A piston is fed with air through its own hollow rod. A fixed tube must bring the air in while the piston slides over it. Heights are from the floor of the tube's socket.

- Socket: 4.97 mm bore, 8 mm deep, in hardened steel. A 3.5 mm air hole enters through its floor.
- Piston hub: 5.3 mm hole with an O-ring 5 × 1.5 mm. The ring's groove lies between 32.3 and 34.3 mm with the piston forward, and between 9.5 and 11.5 mm fully back.
- Hollow rod: 6 mm bore. Its full diameter ends at 39.2 mm when the piston is fully back.
- The O-ring must never leave the sealing surface in use. At assembly it is pushed on over the free end.
- Air at 10 bar, possibly damp; a few thousand strokes a year.
- 200 a year.

The O-ring rides on this tube for its whole stroke, so the outside must be round, smooth and free of rust. It is 303 stainless, turned and then ground to 5 mm over its length.

The neighbours leave a narrow choice of length. The tube must pass 34.3 mm to stay in the seal and end before 39.2 mm to miss the rod's bore end. I make it 38 mm. The last 1.2 mm tapers to 4.1 mm so that the O-ring slides on without being cut. The parallel part ends at 36.8 mm, 2.5 mm beyond the groove.

The bore is 3 mm, which leaves a 1 mm wall and 7 mm² for the air. The lower end is pressed 8 mm into its socket with 0.03 mm of interference, so it needs no thread or shoulder. A 0.4 mm chamfer starts it straight.

The part in CadQuery (millimetres):

```python
"""Air tube."""

import cadquery as cq

TUBE_D = 5
TUBE_BORE = 3
TUBE_L = 38

# Half section of the turned piece, from corners (diameter, z)
TUBE = [
    (TUBE_BORE, 0),
    (TUBE_D - 2 * 0.4, 0),
    (TUBE_D, 0.4),
    (TUBE_D, TUBE_L - 1.2),
    (TUBE_D - 0.9, TUBE_L),
    (TUBE_BORE, TUBE_L),
]

result = (
    cq.Workplane("XZ")
    .polyline([(d / 2, z) for d, z in TUBE])
    .close()
    .revolve(360, (0, 0), (0, 1))
)
```
